- A drawer that carries a drone's battery in and out through the left flank. Its front closes the opening flush.
- Datum: the pack's middle along the aircraft, the pod's centreline, and the channels' lower face.
- Pack: 100 mm across, 220 mm along, 75 mm high, 2.6 kg, held by two 20 mm straps 120 mm apart. Its fused outlet, 18 mm across and 26 mm high, stands out 20 mm in front, with its middle 35 mm left and 47 mm up.
- Two channels run across the pod, 3.5 mm high and 5 mm deep, their end walls 118 mm fore and aft. They start 60 mm left of the centreline.
- Flank opening: 152 mm forward to 140 mm aft, 10 mm below to 91 mm above. The skin is curved, 88 mm out. Inside the door's foam seal it narrows to 134 mm forward, 118 mm aft and 84 mm up.
- A floating plug faces right, 124 mm forward, 47 mm up and 10 mm right, on M3 screws 39 mm apart. They go into pressed-in inserts, 4 mm across and 5 mm long.
- Two M4 knurled screws, 143 mm forward and 129 mm aft.
- Load: 78 N down at 3 g. Travel 150 mm. Rain outside.
- 40 a year.

Door, runners and plug holder must line up with each other, so I make them as one piece. Sintered PA12 gives the curved door and the thin walls without a mould.

The runners are 3 mm thick in the 3.5 mm channels and stand out 5 mm. Each carries about 39 N in a hard landing. Their leading 12 mm taper, so the drawer finds its channels by feel.

The floor is 2 mm thick, with a window of 94 × 90 mm under the pack and slots for the straps. The end walls are 1.5 mm thick. They are 35 mm high at the far end and rise to 75 mm at the door, which they brace. The far wall is only 12 mm high in the middle.

The door is 1.2 mm thick with a 0.6 mm gap all round. A 4 mm plate beside the front wall holds the plug, and its seat is open at the front so the plug goes in with its leads attached.

The part in CadQuery (millimetres):

```python
"""Battery tray. A drawer whose front is a flush door in the pod's skin. A spare pack has its own, and is charged in it.

Drawn where it stands in the aircraft: x runs left from the centreline, y aft and z up. The pack's middle is at y = 30, and the channels' lower face at z = 227.
"""

import math
import cadquery as cq

SIDES = (-1, 1)
THIN = 2
THICK = 3
CLEAR = {3: 3.4, 4: 4.5, 5: 5.5}
POWER_LONG, POWER_WIDE, POWER_EARS = 30, 15, 39
WALL = 1.2
POD_NOSE, POD_TAIL, POD_TIP_Z, POD_FULLNESS = -530, 606, (294, 283), 2.4
POD_ROWS = [(-516, 38, 256, 333), (-478, 63, 221, 361), (-415, 75, 206, 378), (-300, 84, 193, 394), (-160, 88, 186, 400), (-90, 89, 185, 401), (0, 88, 184, 397),
            (150, 83, 183, 382), (300, 71, 182, 362), (420, 56, 191, 345), (520, 41, 216, 328), (582, 29, 238, 319), (600, 17, 259, 305)]  # station, half width, belly, spine
HATCH_GAP = 0.6
BATTERY, BATTERY_Y, OUTLET, OUTLET_X = (100, 220, 75), 30, (18, 20, 26), 35  # the outlet holds the pack's fuse
STRAP, STRAP_THICK, STRAP_PITCH, STRAP_SLOT_X = 20, 1.5, 120, 38
TRAY_TOP, TRAY_WALL, TRAY_SIDE, TRAY_CORNER, TRAY_END = 230, 1.5, 242, 265, 305  # floor, wall, and the heights of sides, corners and ends
RUNNER = 5
RAIL_MOUTH = 60
TRAY_Y = [BATTERY_Y + end * (BATTERY[1] / 2 + 1 + TRAY_WALL) for end in SIDES]
DOOR = ((-122, 170), (217, 318), 8)
DOOR_SCREWS = [(-113, -10), (159, -10)]  # station, angle round the pod
LINK_X, LINK_Y, LINK_Z, LINK_HEIGHT, HORN = -10, -94, 274, 52, 4  # the blind-mate plug on the drawer
UP = (0, 0, 1)


def blend(xs, ys, x):
    """A smooth curve through the points (xs, ys) that never overshoots them."""
    steps = [b - a for a, b in zip(xs, xs[1:])]
    rates = [(b - a) / h for a, b, h in zip(ys, ys[1:], steps)]
    slopes = [rates[0], *(3 * (g + h) / ((2 * h + g) / p + (h + 2 * g) / q) if p * q > 0 else 0 for p, q, g, h in zip(rates, rates[1:], steps, steps[1:])), rates[-1]]
    k = min(max(sum(a <= x for a in xs) - 1, 0), len(steps) - 1)
    t, h = (x - xs[k]) / steps[k], steps[k]
    return (1 + 2 * t) * (1 - t) ** 2 * ys[k] + t * (1 - t) ** 2 * h * slopes[k] + t * t * (3 - 2 * t) * ys[k + 1] + t * t * (t - 1) * h * slopes[k + 1]


def faired(rows, count):
    """Rows at even steps along the outline that the given rows describe."""
    run = [0]
    for a, b in zip(rows, rows[1:]):
        run.append(run[-1] + math.hypot(b[0] - a[0], max(abs(v - u) for u, v in zip(a[1:], b[1:]))))
    return [[blend(run, column, run[-1] * k / count) for column in zip(*rows)] for k in range(count + 1)]


def pod_turn(y):
    return math.acos(1 - 2 * (y - POD_NOSE) / (POD_TAIL - POD_NOSE))


def pod_station(turn):
    return POD_NOSE + (POD_TAIL - POD_NOSE) * (1 - math.cos(turn)) / 2


def pod_lines(inset):
    """Side line, belly line and spine of the pod, inset from the paint."""
    turns, lines = [0, *(pod_turn(row[0]) for row in POD_ROWS), math.pi], []
    for column, ends, outward in ((1, (0, 0), 1), (2, POD_TIP_Z, -1), (3, POD_TIP_Z, 1)):
        sizes = [ends[0], *(row[column] for row in POD_ROWS), ends[1]]
        point = lambda turn: cq.Vector(pod_station(turn), blend(turns, sizes, turn))
        line = []
        for turn in (math.pi * k / 160 for k in range(161)):
            way = (point(turn + 0.001) - point(turn - 0.001)).normalized()
            line.append(point(turn) + cq.Vector(way.y, -way.x) * (inset * outward))
        lines.append(([p.x for p in line], [p.y for p in line]))
    return lines


POD_LINES = {inset: pod_lines(inset) for inset in (0, WALL / 2, WALL)}


def pod_size(y, inset=0):
    return [blend(*line, y) for line in POD_LINES[inset]]


def pod_point(y, angle, inset=0):
    half, belly, spine = pod_size(y, inset)
    c, s = math.cos(math.radians(angle)), math.sin(math.radians(angle))
    r = (abs(c) ** POD_FULLNESS + abs(s) ** POD_FULLNESS) ** (-1 / POD_FULLNESS)
    return cq.Vector(half * r * c, y, (spine + belly) / 2 + (spine - belly) / 2 * r * s)


def on_pod(y, angle, inset=0):
    """A place on the pod's skin, with z pointing out of it and y running aft."""
    along, around = pod_point(y + 1, angle) - pod_point(y - 1, angle), pod_point(y, angle + 1) - pod_point(y, angle - 1)
    out = along.cross(around).normalized()
    return cq.Plane(pod_point(y, angle, inset), along.cross(out), out)


def pod_outline(y, inset=0):
    points = [pod_point(y, 18 * k - 63, inset) for k in range(20)]
    return cq.Wire.assembleEdges([cq.Edge.makeSpline(points, periodic=True, parameters=list(range(21)))])


def pod_body(inset, front, back):
    """The pod between two stations."""
    a, b = pod_turn(front), pod_turn(back)
    rows = [(y := pod_station(a + (b - a) * k / 60), *pod_size(y, inset)) for k in range(61)]
    return cq.Workplane(obj=cq.Solid.makeLoft([pod_outline(y, inset) for y, *_ in faired(rows, 14)]))


def flank_prism(outline, grow=0):
    """An outline in the side view, drawn out through the left flank."""
    (front, back), (low, high), corner = outline
    return (
        cq.Workplane("YZ", origin=(40, (front + back) / 2, (low + high) / 2))
        .rect(back - front + 2 * grow, high - low + 2 * grow)
        .extrude(60)
        .edges("|X")
        .fillet(corner + grow)
    )


def slab(outline, front, back):
    """An outline in the front view, drawn between two stations."""
    return cq.Workplane("XZ", origin=(0, max(front, back), 0)).polyline(outline).close().extrude(abs(back - front))


DOOR_BODY = (DOOR[0][0] - 15, DOOR[0][1] + 15)
SCREW_PAD = WALL + 0.6  # flat on both faces, under each cover screw
BATTERY_PLUG = cq.Plane((LINK_X, LINK_Y, LINK_Z), UP, (-1, 0, 0))
TRAY_HALF = BATTERY[0] / 2 + STRAP_THICK + 0.3 + TRAY_WALL


def drawer_frame():
    """Floor, runners, walls and the horn for the plug; all run on through the door."""
    (front, back), far, inner = TRAY_Y, 100, -TRAY_HALF
    nose, low, high = LINK_Y - POWER_WIDE / 2 - 1, LINK_Z - LINK_HEIGHT / 2, LINK_Z + LINK_HEIGHT / 2
    middle = (0, BATTERY_Y, TRAY_TOP)
    frame = (
        cq.Workplane("XY", origin=(inner, front, TRAY_TOP - THIN))
        .box(far - inner, back - front, THIN, centered=False)
        .cut(cq.Workplane("XY", origin=middle).rect(94, 90).extrude(-THIN).edges("|Z").fillet(10))
        .cut(cq.Workplane("XY", origin=middle).center(RAIL_MOUTH, 0).slot2D(90, 14, 90).extrude(-THIN))
        .cut(cq.Workplane("XY", origin=middle).rarray(2 * STRAP_SLOT_X, STRAP_PITCH, 2, 2).slot2D(STRAP + 1 + 4, 4, 90).extrude(-THIN))
    )
    for y, end in zip(TRAY_Y, SIDES):
        runner = (  # a runner, tapered where it enters its rail
            cq.Workplane("XY", origin=(0, 0, TRAY_TOP))
            .polyline([(inner, y - end * TRAY_WALL), (far, y - end * TRAY_WALL), (far, y + end * RUNNER), (inner + 12, y + end * RUNNER), (inner, y + end)])
            .close()
            .extrude(-THICK)
        )
        wall = slab([(inner, TRAY_TOP), (far, TRAY_TOP), (far, TRAY_END), (RAIL_MOUTH, TRAY_END), (OUTLET_X, TRAY_CORNER), (inner, TRAY_CORNER)], y, y - end * TRAY_WALL)
        frame = frame.union(runner).union(wall)
    side = (
        cq.Workplane("YZ", origin=(inner, 0, 0))
        .polyline([(front, TRAY_TOP), (back, TRAY_TOP), (back, TRAY_CORNER), (back - 35, TRAY_SIDE), (front + 35, TRAY_SIDE), (front, TRAY_CORNER)])
        .close()
        .extrude(TRAY_WALL)
    )
    frame = frame.union(side)
    frame = frame.union(slab([(RAIL_MOUTH, TRAY_END - WALL), (far, TRAY_END - WALL), (far, TRAY_END), (RAIL_MOUTH, TRAY_END)], front, back))  # keeps the door's top edge on its gasket
    notch = OUTLET_X - OUTLET[0] / 2 - 1.5
    frame = frame.union(slab([(LINK_X, low), (far, low), (far, low + THIN), (LINK_X + HORN, low + THIN), (LINK_X + HORN, high), (LINK_X, high)], nose, front))
    frame = frame.union(slab([(LINK_X, low), (notch, low), (notch, high), (LINK_X, high)], front - TRAY_WALL, front + TRAY_WALL))
    frame = frame.cut(
        cq.Workplane("XY", origin=(OUTLET_X, front, LINK_Z - OUTLET[2] / 2 - 2))
        .box(2 * (OUTLET_X - notch), 10, BATTERY[2], centered=(True, True, False))
    )
    screws = cq.Workplane(BATTERY_PLUG).pushPoints([(side * POWER_EARS / 2, 0) for side in SIDES])
    return (
        frame.union(screws.circle(3.6).extrude(-7))
        .cut(screws.circle(2).extrude(-7))
        # open to the front, so that the plug goes in on its leads
        .cut(cq.Workplane(BATTERY_PLUG).slot2D(POWER_LONG + 1, POWER_WIDE + 1).extrude(-HORN))
        .cut(cq.Workplane(BATTERY_PLUG).center(0, -POWER_WIDE / 2).rect(POWER_LONG + 1, POWER_WIDE).extrude(-HORN))
    )


tray = (
    pod_body(0, *DOOR_BODY)
    .intersect(flank_prism(DOOR, -HATCH_GAP))
    .cut(pod_body(WALL, *DOOR_BODY))
    .union(drawer_frame().intersect(pod_body(WALL / 2, *DOOR_BODY)))
)
for spot in DOOR_SCREWS:
    seat = cq.Workplane(on_pod(*spot)).workplane(offset=-WALL - 0.2)
    tray = tray.union(seat.circle(4.5).extrude(SCREW_PAD)).cut(seat.circle(CLEAR[4] / 2).extrude(4, both=True))

result = tray
```
